- Rear cover of an 86 mm motor, over its encoder. Datum: joint with the rear bell, z rearward, y up.
- Bell: cross-shaped outline, 86 over flats 57 wide; recess 82 across, 1.5 deep; M3 threads 6 deep at (24, 38.5) and every 90° round.
- Inside: the shaft ends at z 14.5 and turns at 1800 rpm. The encoder reaches radius 29.1 and z 14.4, a power plug radius 36.1 and z 8.7. The plug's four wires leave it rearward and bend over as far back as z 14.9.
- Ten thin wires leave upward at x ±7, z 1 to 8, into a cable box.
- That box sits 42.35 above the axis, 35 wide, and reaches to z 10.2. Two M3 screws at x ±13.3, z 5.2 hold it here, 4 mm deep.
- Nothing may stand out past z 33.
- IP40, up to 90 °C, 20,000 a year.

The power wires' bend at 14.9 sets the depth, just past the shaft's end at 14.5. The room is 15.5 deep and the rear wall 2.5 thick, so the cover is 18 long. It is die-cast in A380 at this volume, with the bell's outline carried on, and machined only for the cable box.

A lip of 81.7 x 1.2 enters the recess, centres the cover and makes dust turn a corner. The 78 mm room clears the power plug and leaves the lip about 1.9 thick.

The four M3 heads sink into wells 6.2 wide and 4 deep. With 14 mm of cover below the heads, an M3 x 20 gets 6 mm of thread. The other four lobes are cored 14 deep, so they don't cool as thick lumps.

At the top a notch 17 wide and 9 long lets the wires up, and the box hides it. The flat under the box is milled, and 3.6 mm of metal stays between the notch and each of the box's threads.

The model, in CadQuery:

```python
"""Encoder cover."""

import math
import cadquery as cq

FRAME = 86
HALF = FRAME / 2
MOUNT_PITCH = 69.6
LOBE_R = 4.5
TIE_OUT, TIE_ASIDE = HALF - LOBE_R, 24
FLAT = 2 * (TIE_ASIDE + LOBE_R)
RELIEF_R = (MOUNT_PITCH - FLAT) / 2
BELL_L, STACK_L, COVER_L = 20, 82, 18
STACK_AT = BELL_L
REAR_BELL_AT = STACK_AT + STACK_L
COVER_AT = REAR_BELL_AT + BELL_L
DRAFT = 1.1
CORE_DRAFT = 2.5
CORED_D, CORED_L = 4.6, 14
RECESS_D = 82
COVER_WALL, COVER_EDGE_R = 2.5, 0.6
LIP_D, LIP_H, COVER_BORE = RECESS_D - 0.3, 1.2, 78
COVER_WELL_D, COVER_WELL_H, M3_CLEAR = 6.2, 4, 3.4
NOTCH_W, NOTCH_L = 17, 9
BOX_W = 35
BOX_AT = REAR_BELL_AT + 0.2
BOX_SCREW_X = 13.3
BOX_SCREW_Y = (6.5, 25)
SEAT, SEAT_W = HALF - 0.65, BOX_W + 1  # milled flat under the box


def slope(angle):
    return math.tan(math.radians(angle))


TIES = [(-TIE_ASIDE, TIE_OUT), (-TIE_OUT, -TIE_ASIDE), (TIE_ASIDE, -TIE_OUT), (TIE_OUT, TIE_ASIDE)]
SPARE_LOBES = [(-x, y) for x, y in TIES]


def body_section():
    h, a = HALF, FLAT / 2
    corners = [(h, -a), (h, a), (a, a), (a, h), (-a, h), (-a, a),
               (-h, a), (-h, -a), (-a, -a), (-a, -h), (a, -h), (a, -a)]
    inner = cq.selectors.BoxSelector((-a - 1, -a - 1, -1), (a + 1, a + 1, 1))
    return (
        cq.Sketch()
        .polygon(corners + corners[:1])
        .vertices(-inner)
        .fillet(LOBE_R)
        .reset()
        .vertices(inner)
        .fillet(RELIEF_R)
        .reset()
    )


def cored_hole(d, length):
    """A cast blind hole from z = 0 to +z."""
    return cq.Solid.makeCone(d / 2, d / 2 - length * slope(CORE_DRAFT), length)


def box_seat(body, length, holes_at):
    """Mills the flat under the cable box and taps two holes through it."""
    flat = cq.Workplane("XY", origin=(0, SEAT, 0)).box(SEAT_W, 2, 2 * length, centered=(True, False, True))
    holes = (
        cq.Workplane("XZ", origin=(0, SEAT, holes_at))
        .pushPoints([(-BOX_SCREW_X, 0), (BOX_SCREW_X, 0)])
        .circle(1.5)
        .extrude(8)
    )
    return body.cut(flat).cut(holes)


def cover_well():
    """A screw's well and hole, cast from the rear face at z = 0."""
    well, hole = COVER_WELL_D / 2, M3_CLEAR / 2
    return (
        cq.Workplane("XZ")
        .polyline([(0, 0), (0, -COVER_L), (hole, -COVER_L), (hole + (COVER_L - COVER_WELL_H) * slope(1.5), -COVER_WELL_H),
                   (well - COVER_WELL_H * slope(CORE_DRAFT), -COVER_WELL_H), (well, 0)])
        .close()
        .revolve(360, (0, 0, 0), (0, 1, 0))
        .val()
    )


def cover_room():
    """The encoder's chamber, with the notch for its wires."""
    notch = (
        cq.Workplane("XY", origin=(0, HALF, -LIP_H))
        .rect(NOTCH_W, 20)
        .extrude(LIP_H + NOTCH_L, taper=CORE_DRAFT)
    )
    return (
        cq.Workplane(obj=cored_hole(COVER_BORE, LIP_H + COVER_L - COVER_WALL))
        .translate((0, 0, -LIP_H))
        .faces(">Z")
        .edges()
        .fillet(1.5)
        .union(notch)
    )


def cover_outside():
    well = cover_well()
    wells = (
        cq.Workplane("XY", origin=(0, 0, COVER_L))
        .pushPoints(SPARE_LOBES)
        .eachpoint(lambda loc: well.moved(loc), True)
    )
    return (
        cq.Workplane("XY")
        .placeSketch(body_section())
        .extrude(COVER_L, taper=DRAFT)
        .faces(">Z")
        .edges()
        .fillet(COVER_EDGE_R)
        .cut(wells)
    )


def cover_casting():
    lip = cq.Solid.makeCone(LIP_D / 2, LIP_D / 2 - LIP_H * slope(5), LIP_H, dir=cq.Vector(0, 0, -1))
    core = cored_hole(CORED_D, CORED_L)
    cores = cq.Workplane("XY").pushPoints(TIES).eachpoint(lambda loc: core.moved(loc), True)
    return cover_outside().union(cq.Workplane(obj=lip)).cut(cover_room()).cut(cores)


result = box_seat(cover_casting(), COVER_L + 1, BOX_AT + BOX_SCREW_Y[1] - COVER_AT)
```
